Sprung contact between an RJ45 plug's blade and a circuit board. Datum: x from the jack's face, y from this contact's free end, z from the nose's underside; mm.

- The blade presses down at x 7.8 and moves the contact 0.6. At least 1 N is needed; plug tolerances may raise it to 1.8 N.
- Free end: in a slot 0.6 wide at x 11–12, under a stop at z 8.39, which it must press when no plug is in.
- Holder: groove 0.61 wide from x 12.5, floor z 2.25, at y 1.02.
- Board: hole of 0.9 at x 14.8, y 1.02; z 0.4 to 1.4. At most 0.5 may project below.
- Another contact crosses overhead at x 4.6–6.2, its underside at z 2.92. Keep 0.3 clear for a 1,000 V test.
- Room starts at x 2, z 1.35. Neighbours at 1.02 pitch.
- 0.75 A, 750 matings.
- Three per jack: 3,000,000 a year.

A short arm alone would be too stiff, so the strip makes a hairpin: the arm rises rearward at 22°, and a leg runs back beneath it, free as far as the holder. Both bend. I use phosphor bronze 0.35 mm thick in spring temper, from a progressive die and multi-slide, with gold over nickel on the arm.

The forming tool leaves the arm 4° more open than its seated angle, which presses it on its stop. At 1.8 N the hairpin sees 1.8 × 4.8 / 0.0133 = 650 MPa nominal. The bend's curvature adds to that, so the worst plug comes near the yield of 750.

The hairpin's inside radius is 1.1 mm, about three thicknesses. It puts the leg's top at z 2.60, 0.32 mm under the crossing contact. The sideways step is blanked flat. The leg is 0.65 mm wide, to grip its groove; the arm narrows to 0.45 mm for its slot. The tail is pointed to find its hole.

The model, in CadQuery:

```python
"""Short contact."""

from math import cos, radians, sin, tan
import cadquery as cq

PITCH = 1.02
COMB_END = 12
BOARD_Z = 0.4
TAIL_OUT = 0.3
TAIL_LEAD = 0.15
STRIP_T, LEG_W, ARM_W, TAIL_R = 0.35, 0.65, 0.45, 0.7  # the arm fits the slots of an RJ45 plug
HAIRPIN_X, NECK_X, NECK_L, TIP_Z = 3, 4.6, 0.4, 8.2  # the strip's middle at the hairpin's front and in the comb
ARM_ANGLE = 22
CROSS_X = 4.6
CROSS_L = 1.6
CONTACT = {"Short": (1.1, PITCH, 14.8), "Straight": (0.9, 0, 16), "Long": (0.7, -PITCH, 17.2)}
TAIL_Z = BOARD_Z - TAIL_OUT


def profile(*levels):
    """The points of a symmetric outline, given by its width at each height, from the bottom up."""
    return [(w / 2, v) for w, v in levels] + [(-w / 2, v) for w, v in levels[::-1]]


def hairpin(kind):
    """The centre (x, z) of a contact's hairpin, and the z of its leg's underside. All arms lie on one line."""
    r = CONTACT[kind][0] + STRIP_T / 2
    x = HAIRPIN_X + r
    z = TIP_Z - (COMB_END - x) * tan(radians(ARM_ANGLE)) - r / cos(radians(ARM_ANGLE))
    return x, z, z - r - STRIP_T / 2


def arm_widths(kind):
    """The arm's width at each distance from the hairpin."""
    root = hairpin(kind)[0] - (CONTACT[kind][0] + STRIP_T / 2) * sin(radians(ARM_ANGLE))
    return [(w, (x - root) / cos(radians(ARM_ANGLE))) for w, x in ((LEG_W, root), (LEG_W, NECK_X), (ARM_W, NECK_X + NECK_L), (ARM_W, COMB_END))]


kind = "Short"

(radius, step, tail_x), (x, z, leg_z) = CONTACT[kind], hairpin(kind)
knee_x, knee_z = tail_x - STRIP_T / 2 - TAIL_R, leg_z - TAIL_R

# leg, which steps aside over or under its partner's
middle = [(x, 0), (CROSS_X, 0), (CROSS_X + CROSS_L, step), (knee_x, step)]
leg = (
    cq.Workplane("XY", origin=(0, 0, leg_z))
    .polyline([(u, v - LEG_W / 2) for u, v in middle] + [(u, v + LEG_W / 2) for u, v in middle[::-1]])
    .close()
    .extrude(STRIP_T)
)

# hairpin and arm
bend = (
    cq.Workplane("YZ", origin=(x, 0, z))
    .center(0, -radius - STRIP_T / 2)
    .rect(LEG_W, STRIP_T)
    .revolve(180 - ARM_ANGLE, (0, radius + STRIP_T / 2), (1, radius + STRIP_T / 2))
)
arm_plane = cq.Plane(
    origin=(x, 0, z),
    xDir=(0, -1, 0),
    normal=(-sin(radians(ARM_ANGLE)), 0, cos(radians(ARM_ANGLE))),
)
arm = (
    cq.Workplane(arm_plane)
    .workplane(offset=radius)
    .polyline(profile(*arm_widths(kind)))
    .close()
    .extrude(STRIP_T)
)

# knee and pointed tail
knee = (
    cq.Workplane("YZ", origin=(knee_x, step, leg_z + STRIP_T / 2))
    .rect(LEG_W, STRIP_T)
    .revolve(90, (0, -TAIL_R - STRIP_T / 2), (1, -TAIL_R - STRIP_T / 2))
)
tail = (
    cq.Workplane("YZ", origin=(knee_x + TAIL_R, step, 0))
    .polyline(profile((LEG_W - 2 * TAIL_LEAD, TAIL_Z), (LEG_W, BOARD_Z), (LEG_W, knee_z)))
    .close()
    .extrude(STRIP_T)
)

result = leg.union(bend).union(arm).union(knee).union(tail)
```
